This body joins a hanging rod, a feed hose, an anti-drip valve and a spray tip's cap on a crop-spraying aircraft, at up to 10 bar of pesticide. From the rod's lower end, on its axis: the rod is 16 mm outside and 10 mm inside, with a tapped M3 hole at z = 10 on the +y side; inside it hangs a hose of 4 mm bore with a crimped ferrule; the valve's 20.5 mm diaphragm faces the axis from x = −20 at z = −11, in a screw cap with a 20 mm thread of 2 mm pitch; and the tip's quick-turn cap has a 17.2 mm bore, seals on a face at z = −44 and hooks on two opposite points at z = −35, in line with the y axis. The liquid must pass the diaphragm before the tip, the tip's direction must stay fixed, and 4,000 are needed a year.

Four connections in one small piece at 4,000 a year make this a moulding. I choose acetal, which resists the liquids, stays true to size and gives smooth threads. The mould parts along the body's middle plane, and three side cores form the passages.

A socket 16 mm deep takes the rod, with one M3 screw as key. Inside it stands a nipple 10 mm high, tapering to 4.1 mm, for the hose. From there the liquid enters a ring-shaped chamber under the diaphragm, and can leave only over the raised seat in its middle, down to the outlet. So a closed diaphragm stops it close to the tip.

The chamber is 7.5 mm in radius with 2 mm of wall under the thread: 1 MPa × 7.5/2.05 = 3.7 MPa. Two 3.6 mm lugs hold the tip's cap. Pressure over the 10.6 mm outlet pushes with 88 N, or about 4 MPa of shear in each lug.

The part in FreeCAD (millimetres):

```python
"""Nozzle body. The origin is where the valve's axis meets the rod's, 11 mm below the rod's lower end; z points up. Only ROD_Z and VALVE_Z count from the axis of the aircraft's arm."""

import math
import FreeCAD as App
import Part
from FreeCAD import Vector

ROD_D = 16
ROD_Z = (-188, -45)
VALVE_Z, VALVE_D, VALVE_FACE, SPIGOT_D, SPIGOT_END, LUG_Z, NOZZLE_SCREW_Z = -199, 20, 20, 17, -33, -24, 21
VALVE_THREAD = (VALVE_D, 2, 1.9, 0.45, 0.1, -5.8)
X, Y, Z = Vector(1, 0, 0), Vector(0, 1, 0), Vector(0, 0, 1)


def tan(degrees):
    return math.tan(math.radians(degrees))


def outline(points):
    return Part.makePolygon(points + points[:1])


def turned(points, at=Vector(0, 0, 0), axis=Z):
    """Revolves a profile of (radius, height) about an axis."""
    across = Vector(axis.z, 0, axis.x + axis.y)
    profile = outline([at + across * r + axis * h for r, h in points])
    return Part.Face(profile).revolve(at, axis, 360)


def rod(at, way, length, d, d_end):
    return Part.makeCone(d / 2, d_end / 2, length, at, way)


def ridge(frame, size, inside=False):
    """A moulded closure thread. Heights count from the frame, here the end face of the valve's neck; the cap's bead bears on the underside of the neck's ridge."""
    d, pitch, turns, depth, play, z = size
    flat, overlap = pitch / 10, depth - play
    tip, root = (d / 2 - overlap, d / 2 + depth / 2) if inside else (d / 2, d / 2 - 1.4 * depth)
    z -= inside * (2 * flat + overlap * tan(30) + 0.03)
    wide = flat + abs(tip - root) * tan(30)
    profile = outline([Vector(root, 0, z - wide), Vector(tip, 0, z - flat), Vector(tip, 0, z + flat), Vector(root, 0, z + wide)])
    helix = Part.makeHelix(pitch, turns * pitch, tip)
    helix.translate(Vector(0, 0, z))
    coil = Part.Wire(helix).makePipeShell([profile], True, True)
    turn = App.Placement(Vector(0, 0, 0), App.Rotation(Z, 20))
    return coil.transformed((frame * turn).toMatrix())


NOZZLE_TOP, NOZZLE_R, VALVE_ROOT = 27, 10.5, VALVE_D / 2 - VALVE_THREAD[3]
VALVE_SEAT = App.Placement(Vector(-VALVE_FACE, 0, 0), App.Rotation(-Z, -Y, -X, "ZXY"))


def nozzle_ways():
    """Inlet, valve chamber and outlet: liquid passes from the ring over the seat, under the diaphragm."""
    floor = ROD_Z[0] - VALVE_Z
    inlet = turned([(0, 3.8), (1.2, 3.8), (1.35, floor + 10), (2.05, floor + 10), (2.18, floor + 9), (2.25, floor),
                    (ROD_D / 2 + 0.11, floor), (ROD_D / 2 + 0.27, NOZZLE_TOP), (0, NOZZLE_TOP)])
    chamber = turned([(3.5, 5.2), (7.2, 5.2), (7.5, VALVE_FACE), (3.2, VALVE_FACE)], axis=-X)
    chamber = chamber.fuse(rod(Vector(0, 0, 5.3), -X, 9, 2.2, 2.4))
    chamber = chamber.fuse(rod(Vector(0, 0, 0), -X, VALVE_FACE, 3, 3.5))
    outlet = turned([(0, 2), (2.8, 2), (3.2, -14), (5, -16), (5.3, SPIGOT_END), (0, SPIGOT_END)])
    return inlet, chamber, outlet


body = turned([(0, NOZZLE_TOP), (NOZZLE_R, NOZZLE_TOP), (NOZZLE_R, 10.5), (5.8, 8), (5.8, -13), (SPIGOT_D / 2, -15), (SPIGOT_D / 2, SPIGOT_END), (0, SPIGOT_END)])
body = body.fuse(turned([(0, 0), (5.2, 0), (9.2, 3.5), (9.2, 10), (VALVE_ROOT, 11), (VALVE_ROOT, VALVE_FACE), (0, VALVE_FACE)], axis=-X))
body = body.fuse(ridge(VALVE_SEAT, VALVE_THREAD))
for s in (1, -1):  # bayonet lugs
    body = body.fuse(rod(Vector(0, 7 * s, LUG_Z), Y * s, 4, 3.6, 3.5))
body = body.removeSplitter()
for way in nozzle_ways():
    body = body.cut(way)
body = body.cut(turned([(0, 6), (1.6, 6), (1.65, NOZZLE_R - 0.5), (3, NOZZLE_R - 0.5), (3.1, NOZZLE_R + 1), (0, NOZZLE_R + 1)], Vector(0, 0, NOZZLE_SCREW_Z), Y))

result = body.removeSplitter()
Part.show(result)
```
